Output spindle for a small planetary gearbox in an air tool. It takes 23 N m in either direction, at up to 370 rpm, from the last planet carrier to a driver that leaves with the tool's head.

Zero is the front face of the front bearing, plus is towards the gears, all in mm. Two 10×30×9 bearings stand side by side from 0 to 18, and the spindle must stay put in them endwise. The carrier has an 8 mm hexagon hole from 20.5 to 27.5. A gear turns at another speed from 27.9 on.

In front, the driver is 14.4 in diameter with a slot 6.2 wide across its end, open at −4.8 and with its floor at −12.4. The slot's mouth is chamfered 1 mm. Driver and spindle are pushed together blind and should find each other easily; the user can turn the driver by hand. The bore round the spindle there is 17. Greased. We build 4,000 gearboxes a year.

Torque decides the steel. The hexagon is the weakest section: on its 7.91 mm inscribed circle the shear is 16 × 23,000 / (π × 7.91³) = 237 N/mm². 42CrMo4 hardened to 45 HRC carries that with ample margin.

I turn the piece, mill the hexagon and the tang, harden it, and grind the journal to 10.006 mm for a light press in the bearings. A 16 mm head bears on the front bearing, and a groove at 18 mm takes a standard 10 mm retaining ring behind the rear one.

The hexagon has 0.09 mm of play in the carrier and ends at 27.3 mm, clear of the next gear. At the front a tang 6 mm wide and 7 mm long enters the driver's slot. Its tip narrows to 4 mm, so it slips in from up to about 20 degrees off. Beyond that the user turns the driver until it drops in.

The part in OpenSCAD (millimetres):

```openscad
/* Spindle. */

$fn = 96;
eps = 0.01;

BEARING_FIT = 0.006;
FLOAT = 0.2;
CYLINDER_LENGTH = 47;
FRONT_PLATE_T = 14;
BEARING_BORE = 10;
BEARING_WIDTH = 9;
FIRST_PLANET_W = 6;
FIRST_CARRIER_T = 6;
SECOND_PLANET_W = 11;
SECOND_CARRIER_T = 7;
WASHER_T = 0.91;
X_REAR_PLATE = 73;
X_CYLINDER = X_REAR_PLATE - CYLINDER_LENGTH;
X_WASHER = X_CYLINDER - FRONT_PLATE_T - WASHER_T;
X_FIRST_CARRIER = X_WASHER - FIRST_PLANET_W - FIRST_CARRIER_T - 2 * FLOAT;
X_SECOND_CARRIER = X_FIRST_CARRIER - SECOND_PLANET_W - SECOND_CARRIER_T - 2 * FLOAT;
X_CLIPS = X_SECOND_CARRIER - 2.5;
X_BEARINGS = X_CLIPS - 2 * BEARING_WIDTH;
MANDREL_D = 5;
X_THRUST = -79;
THRUST_WASHER_T = 1;
CAGE_T = 2;
THRUST_PLATE_T = 3;
X_MANDREL = X_THRUST + THRUST_WASHER_T + CAGE_T + THRUST_PLATE_T;
X_DRIVER = X_MANDREL + MANDREL_D;
DRIVER_LENGTH = 23;
FORK_LEAD = 1;
SPINDLE_HEAD_D = 16;
TANG_W = 6;
TANG_LENGTH = 7;
SPINDLE_AF = 8;
HEX_PLAY = 0.09;
CLIP_GROOVE_D = 9.6;
CLIP_GROOVE_W = 1.1;

SPINDLE_FRONT = X_DRIVER + DRIVER_LENGTH + FLOAT - TANG_LENGTH - X_BEARINGS;
SPINDLE_HEX = X_SECOND_CARRIER - X_BEARINGS;
SPINDLE_END = SPINDLE_HEX + SECOND_CARRIER_T - FLOAT;
JOURNAL_D = BEARING_BORE + BEARING_FIT;
SPINDLE = [
    [SPINDLE_HEAD_D - 1, SPINDLE_FRONT],
    [SPINDLE_HEAD_D, SPINDLE_FRONT + 0.5],
    [SPINDLE_HEAD_D, 0],
    [JOURNAL_D, 0],
    [JOURNAL_D, SPINDLE_END - 0.8],
    [JOURNAL_D - 1.6, SPINDLE_END]
];

// A solid turned from [diameter, z] points.
module turn(outline) {
    rotate_extrude()
        polygon(concat(
            [[0, outline[0][1]]],
            [for (p = outline) [p[0] / 2, p[1]]],
            [[0, outline[len(outline) - 1][1]]]
        ));
}

module groove(d, start, width) {
    translate([0, 0, start])
        linear_extrude(width)
            difference() {
                circle(d = d + 10);
                circle(d = d);
            }
}

// Mills flats at that distance from the axis.
module flats(count, distance, start, end) {
    translate([0, 0, start])
        linear_extrude(end - start + eps)
            difference() {
                circle(d = SPINDLE_HEAD_D);
                circle(r = distance / cos(180 / count), $fn = count);
            }
}

// Clears one side of the tang.
module tang_side() {
    translate([0, 0, SPINDLE_FRONT])
        rotate([90, 0, 90])
            linear_extrude(2 * SPINDLE_HEAD_D, center = true)
                polygon([
                    [TANG_W / 2 - FORK_LEAD, -eps],
                    [SPINDLE_HEAD_D, -eps],
                    [SPINDLE_HEAD_D, TANG_LENGTH],
                    [TANG_W / 2, TANG_LENGTH],
                    [TANG_W / 2, FORK_LEAD],
                    [TANG_W / 2 - FORK_LEAD, 0]
                ]);
}

difference() {
    turn(SPINDLE);
    groove(CLIP_GROOVE_D, X_CLIPS - X_BEARINGS, CLIP_GROOVE_W);
    tang_side();
    mirror([0, 1, 0]) tang_side();
    flats(6, (SPINDLE_AF - HEX_PLAY) / 2, SPINDLE_HEX, SPINDLE_END);
}
```
